- Gas housing of a pressure regulator for acetylene at 1.5 bar or nitrogen at 7 bar, rated 17 bar. No copper, silver or brass.
- Heights are from the mounting face, with the gas line's axis at 11 mm.
- Tube ends of 6.35 x 0.89 are welded on at ±28.5, and the welding head needs 6.35 straight.
- Two M5 screws from below, 25.4 apart across the line, reach 7.5 in.
- Poppet: a 3.9 mm stem whose foot is at 4.1 when shut and must stop 0.6 lower. Its spring, 6.5 outside, stands from 8 to 22.
- Seat disc 12.9 x 1.5, underside at 26, held by a threaded ring M14 x 1 that ends at 33.
- Diaphragm 37.8 in diameter, rim at 34.5, free over 35.
- Cap flange 37.9, held by a nut with M42 x 1.5 thread at 100 N m.
- 600 a year.

Everything inside sits on one axis, so the body is turned from bar and its stepped bore is cut from the top. It is 316L for the gas and the tube welds. A 58 mm bar just holds both weld stubs, which are milled from the solid.

From the top come a 38 mm recess that centres diaphragm and cap, a 35 mm room, the M14 thread, and a 13 mm bore with the seat's shoulder at 26 mm. Below lie a 10 mm well for the spring and a 4 mm guide. The guide's floor at 3.5 mm is the poppet's stop, and the same thickness closes the bottom.

The inlet drilling opens into the well, under the seat. The outlet hole drops from the room 12.5 mm off centre, which leaves 3.2 mm of metal beside the M14 thread.

The nut pulls with about 12 kN, or 39 MPa in the thin wall round the room. Pressure at 17 bar adds 11 MPa there.

The model, in build123d:

```python
"""Regulator body."""

from build123d import *

CORE, PILOT = {4: 3.3, 5: 4.2, 6: 5, 8: 6.8}, 3  # tap drills, and how far they go past a blind thread
TUBE = 6.35
BORE = 4.6
WELD_STUB = 6.5
BODY_H, AXIS, BODY_TOP, MOUNT_Y, MOUNT_DEEP = 22, 11, 36, 12.7, 9
BOSS_PITCH = 1.5
RELIEF = 3
RELIEF_DEEP, DRILLED_TO = 1.6, AXIS - 2.5  # a relief's diameter is so many pitches under its thread
LEDGE = 34.5
FINE = 1
REG_D, REG_END, REG_BOSS, REG_RIM, REG_ROOM, REG_FLOOR, REG_OUT_X = 58, 22 + WELD_STUB, 42, 38, 35, 33, 12.5
RETAINER = 14
REG_SEAT_Z = 26
RETAINER_END, WELL, WELL_Z, GUIDE, GUIDE_Z = REG_SEAT_Z + 2, 10, 8, 4, 3.5
UP, CUT = (Align.CENTER, Align.CENTER, Align.MIN), Mode.SUBTRACT


def step(d, z0, z1, mode=Mode.ADD):
    """A cylinder on the z axis."""
    with Locations((0, 0, z0)):
        Cylinder(d / 2, z1 - z0, align=UP, mode=mode)


def bore(d, z0, z1):
    step(d, z0, z1, CUT)


def block(x, y, z, mode=Mode.ADD):
    """A box between two values on each axis."""
    with Locations((sum(x) / 2, sum(y) / 2, sum(z) / 2)):
        Box(x[1] - x[0], y[1] - y[0], z[1] - z[0], mode=mode)


def rim(part, d, z):
    """The circular edge of that diameter at that height."""
    return part.edges().filter_by(GeomType.CIRCLE).filter_by(lambda e: abs(2 * e.radius - d) + abs(e.arc_center.Z - z) < 0.01)


def gas_body(d, end, boss, out_x):
    """A round body with two weld stubs, a threaded boss, and the cross drillings that meet its inlet and outlet."""
    with BuildPart() as body:
        step(d, 0, BODY_H)
        block((WELD_STUB - end, end - WELD_STUB), (-d, d), (0, BODY_H), Mode.INTERSECT)
        step(boss - RELIEF_DEEP * BOSS_PITCH, BODY_H, BODY_H + RELIEF)
        step(boss, BODY_H + RELIEF, BODY_TOP)
        chamfer(rim(body, boss, BODY_TOP), 1)
        with Locations(Pos(0, 0, AXIS) * Rot(0, 90, 0)):
            step(TUBE, -end, end)
            bore(BORE, -end, 0)
            bore(BORE, out_x, end)
        with GridLocations(0, 2 * MOUNT_Y, 1, 2):
            bore(5, 0, MOUNT_DEEP)
            bore(CORE[5], 0, MOUNT_DEEP + PILOT)
    return body.part


with BuildPart() as body:
    add(gas_body(REG_D, REG_END, REG_BOSS, REG_OUT_X))
    bore(REG_RIM, LEDGE, BODY_TOP)
    bore(REG_ROOM, REG_FLOOR, BODY_TOP)
    bore(RETAINER, RETAINER_END, BODY_TOP)
    bore(RETAINER - FINE, REG_SEAT_Z, BODY_TOP)
    bore(WELL, WELL_Z, BODY_TOP)
    bore(GUIDE, GUIDE_Z, BODY_TOP)
    with Locations((REG_OUT_X, 0)):
        bore(BORE, DRILLED_TO, BODY_TOP)

result = body.part
```
